Each pivot of a lift-assist arm is a 25 mm pin, 133 mm long, between two 15 mm side plates that stand 104 mm apart. Design the part that holds one end of the pin in its plate and closes the joint.

From the plate's outer face inward: the plate has a 35 mm bore and four M6 threads on a radius of 26 mm; the pin's end lies 0.5 mm in and has an M8 thread; the bearing's inner ring, 25 by 33.6 mm, begins at 17 mm and must be clamped, while its outer ring turns freely. About 7 kN passes from pin to plate here. Eight pivot ends per machine make 480 a year. Nothing may stand out that could catch a sleeve or hose.

One turned part can do three jobs: carry the pin, centre it in the plate and clamp the bearing. A 35 mm spigot fits the plate's bore, and a 25 mm bore inside it takes the pin. Over 25 by 16 mm, 7 kN presses with only about 18 MPa.

The spigot is 17 mm long, so its nose reaches the bearing's inner ring. There it tapers to 32 mm and stays clear of the outer ring. The pin ends 0.5 mm short of the cap's floor; an M8 screw therefore draws the noses against the rings instead of bottoming on the pin.

Outside is a disc of 72 mm diameter and 10 mm thickness, held by four M6 screws. All five screws are countersunk, and the rim is chamfered by 1.5 mm, so nothing catches. C45 bar is hard enough for the clamped nose; the cap is blackened to keep its fits.

CAD program (CadQuery, mm):

```python
"""Pivot cap."""

import cadquery as cq

CHEEK_T = 15
CHEEK_GAP = 104
CHEEK_OUT = CHEEK_GAP / 2 + CHEEK_T
BOSS_L = 100
PIN_D = 25
CAP_D, CAP_T, CAP_PILOT, CAP_NOSE, CAP_SCREW_R, CAP_SCREWS = 72, 10, 35, 32, 26, 4
RUNNING = 0.03
CLEAR = {4: 4.5, 5: 5.5, 6: 6.6, 8: 9, 10: 11, 12: 13.5, 16: 17.5}


def countersink(places, m):
    """For ISO 10642 heads."""
    return places.cskHole(CLEAR[m], 2 * 1.12 * m, 90)


def make_pivot_cap():
    pilot, nose, rim = (CAP_PILOT - RUNNING) / 2, BOSS_L / 2 - CHEEK_OUT, CAP_D / 2
    cap = (
        cq.Workplane("XZ")
        .polyline([
            (0, 0),
            (PIN_D / 2, 0),
            (PIN_D / 2, nose + 0.5),
            (PIN_D / 2 + 0.5, nose),
            (CAP_NOSE / 2, nose),
            (pilot, nose + 2.5),
            (pilot, 0),
            (rim, 0),
            (rim, CAP_T - 1.5),
            (rim - 1.5, CAP_T),
            (0, CAP_T),
        ])
        .close()
        .revolve(360, (0, 0), (0, 1))
    )
    cap = countersink(cap.faces(">Z").workplane(origin=(0, 0, CAP_T)), 8)
    cap = countersink(
        cap.faces(">Z")
        .workplane(origin=(0, 0, CAP_T))
        .polarArray(CAP_SCREW_R, 45, 360, CAP_SCREWS),
        6,
    )
    return cap


result = make_pivot_cap()
```
